Hired robots get their tool changer fitted and removed many times a year, and the 10 mm locating dowels would soon wear plain holes in its aluminium plate. Design a hard liner for those holes.

Each hole opens in the plate's top face, 62.5 mm from the centre. The nearest M10 thread is 16.3 mm away, centre to centre, and the plate is 42 mm thick. The finished bore must be 10 H7 once the liner is in place, and the liner must stay under the face so that it cannot hold the joint open. The plate's hole will be bored H7 to suit you.

Some wrists have only two dowels, as little as 62.5 mm apart. If the bolts ever slip, these share 1,000 N m of twist, which is 16 kN each. Temperatures run from 5 to 60 °C, with coolant mist and damp storage. Three go into each plate: 1,800 a year.

A thin sleeve is enough, because the plate backs it all round. With a 0.8 mm wall it needs an 11.6 mm hole, which leaves 5.5 mm of aluminium to the nearest thread. It is 12 mm long, 11.4 mm between its chamfers, and presses on the plate with 16,000 / (11.6 × 11.4) = 121 MPa in the worst case, which aluminium can bear.

The outside is ground 0.05 mm over the hole, so the sleeve stays tight when the plate warms up and grows more than the steel. Pressing it in squeezes the bore, which is therefore ground to 10.03 mm. The plate's H7 hole may be up to 0.018 mm over size, so the sleeve is 0.032 to 0.05 mm over it, and the bore closes by about 0.63 of that, to between 9.998 and 10.010 mm. From 10.04 mm it would end at 10.008 to 10.020 mm, but 10 H7 stops at 10.015 mm. Outside and bore are each ground to ±0.003 mm, which can add 0.003 × 0.63 + 0.003 = 0.005 mm, so the widest bore ends at 10.015 mm. Any bore that then refuses the 10 H7 go gauge is lapped in the plate until the gauge enters.

Stainless 420 can be hardened against wear from the dowels and does not rust in storage. The sleeve is turned from bar, hardened, then ground outside and inside. Both ends have the same 0.3 mm chamfers, so it can go in either way round.

CAD program (OpenSCAD, mm):

```openscad
// Dowel liner.

$fn = 96;

EDGE = 0.3;
PRESS = 0.05;  // a ground piece is this much over its H7 hole, and stays tight at 60 deg C
DOWEL_D = 10;
LINER_D = 11.6;  // wall of 0.8
LINER_L = 12;
LINER_CLOSES = 0.03;  // its bore is ground over, since it closes as it is pressed in; 0.04 could end over H7

// A ring with chamfered edges.
module tube(d, bore, z0, z1, outer, inner) {
    r = d / 2;
    b = bore / 2;
    rotate_extrude()
        polygon([
            [b + inner, z0], [r - outer, z0], [r, z0 + outer], [r, z1 - outer],
            [r - outer, z1], [b + inner, z1], [b, z1 - inner], [b, z0 + inner]
        ]);
}

tube(LINER_D + PRESS, DOWEL_D + LINER_CLOSES, 0, LINER_L, EDGE, EDGE);
```
